- Job: keep large debris out of a thruster's outlet, and shroud the turning nut behind its propeller so that line can't wind onto it.
- Datum: the duct's outlet edge, on the shaft's axis, measured inward.
- Duct bore: about 112.5 mm. Eight radial holes for 2.2 mm tapping screws lie 4 mm in, evenly spaced.
- Propeller hub: 32 mm across, its end face 23 mm in. Washer, nut and shaft end reach from there to 14 mm; the washer is 12 mm across.
- A round cap, 32 mm across, closes the outer end with two tapping screws 24 mm apart.
- Water leaves at about 3 m/s, and flows in here when the thruster reverses.
- 200 a year; sea water.

Every spoke costs thrust, so I make them 1.8 mm thick and 8 mm deep along the flow. Eight of them, one to each duct screw, cover about 10% of the outlet with their screw pads. At the rim the gaps are some 39 mm wide. They stop driftwood thicker than about 30 mm, but not sticks, a slack bight of rope, fingers or thin weed. The blades turn about 24 mm inside the outlet edge, within a finger's reach. So the pilot must press the stop button, or the tether be unplugged, before hands come near. I ask the fairing's designer for a label that says so, 50 mm by 20 mm, on the flank beside the thruster.

The hub continues the propeller's 32 mm, so the flow sees no step. It is 22 mm long and ends 1 mm short of the turning hub, a gap too narrow for rope and thick cord. Fishing line, commonly 0.2 to 0.6 mm thick, still gets in and can wind onto the nut, so the hub misses its job there. I can't cure that in this piece alone: a rim long enough to stop line would run into the propeller. I ask the propeller's designer for a groove in the end face of its hub, 24 mm in mean diameter, 4 mm wide and 3 mm deep. Until the propeller has it, my hub's end stays plain, and the lead engineer must decide whether thrusters go out like that or wait. With the groove, the hub gets a rim of the same mean diameter, 2 mm thick and 3 mm long. The rim then reaches 2 mm into the groove with 1 mm clear all round, and line pulled tight in the gap lies on the rim, which stands still, instead of the nut. A trial with 0.2 mm line must prove it. Until then, after work near fishing line the cap must come off for a look, and the grille too if there is line to cut out. Its 17 mm bore leaves 2.5 mm round the washer.

The thin spokes would pull out at a screw, so each swells to 5.4 mm over its last 10 mm, with a 1.7 mm pilot hole. Two more pilot holes in the hub take the cap. The piece is printed in PA12 powder, which gives hub, spokes and screw pads in one piece without a mould.

The model, in OpenSCAD:

```openscad
// Main outlet grille. Spokes across the outlet, and the hub that shrouds the propeller's nut.
// z runs inward along the shaft's axis; the duct's outlet edge is at z = 9.

$fn = 96;
eps = 0.01;

face = 52;
start = 9;
throat = 112;
spokes = [8, 11];  // count, first angle
HUB_D = 32;
HUB_SCREW_R = 12;
HUB_SCREWS = [120, 300];
OUTLET_SCREW = 4;
PROP_HUB = [-20, -2];

r = throat / 2 + 1;
z = start + OUTLET_SCREW;
hub_end = face + PROP_HUB[0] - 1;

module spaced(count, first = 0) {
    for (k = [0 : count - 1])
        rotate(first + 360 * k / count) children();
}

// A drilled hole along +z; depth is that of its full diameter.
module plain(d, depth) {
    rotate_extrude()
        polygon([[0, -eps], [d / 2, -eps], [d / 2, depth], [0, depth + 0.3 * d]]);
}

// The inside of the nozzle, from its outlet edge to the throat.
module duct_room(grow = 0.1) {
    throat_r = throat / 2 - grow;
    translate([0, 0, start])
        cylinder(r1 = throat_r + 0.5, r2 = throat_r,
                 h = face + PROP_HUB[0] - 2 - start, $fn = 360);
}

module spoke() {
    translate([0, -0.9, start])
        cube([r, 1.8, 8]);
    translate([r - 11, 0, z])
        rotate([0, 90, 0])
            cylinder(d = 5.4, h = 11);
}

difference() {
    union() {
        translate([0, 0, start])
            cylinder(d = HUB_D, h = hub_end - start);
        intersection() {
            spaced(spokes[0], spokes[1]) spoke();
            duct_room();
        }
    }

    cylinder(d = 17, h = face);

    // outlet screws
    spaced(spokes[0], spokes[1])
        translate([r, 0, z])
            rotate([0, -90, 0])
                plain(1.7, 8.5);

    for (a = HUB_SCREWS)
        rotate(a)
            translate([HUB_SCREW_R, 0, start])
                plain(1.7, 8.5);
}
```
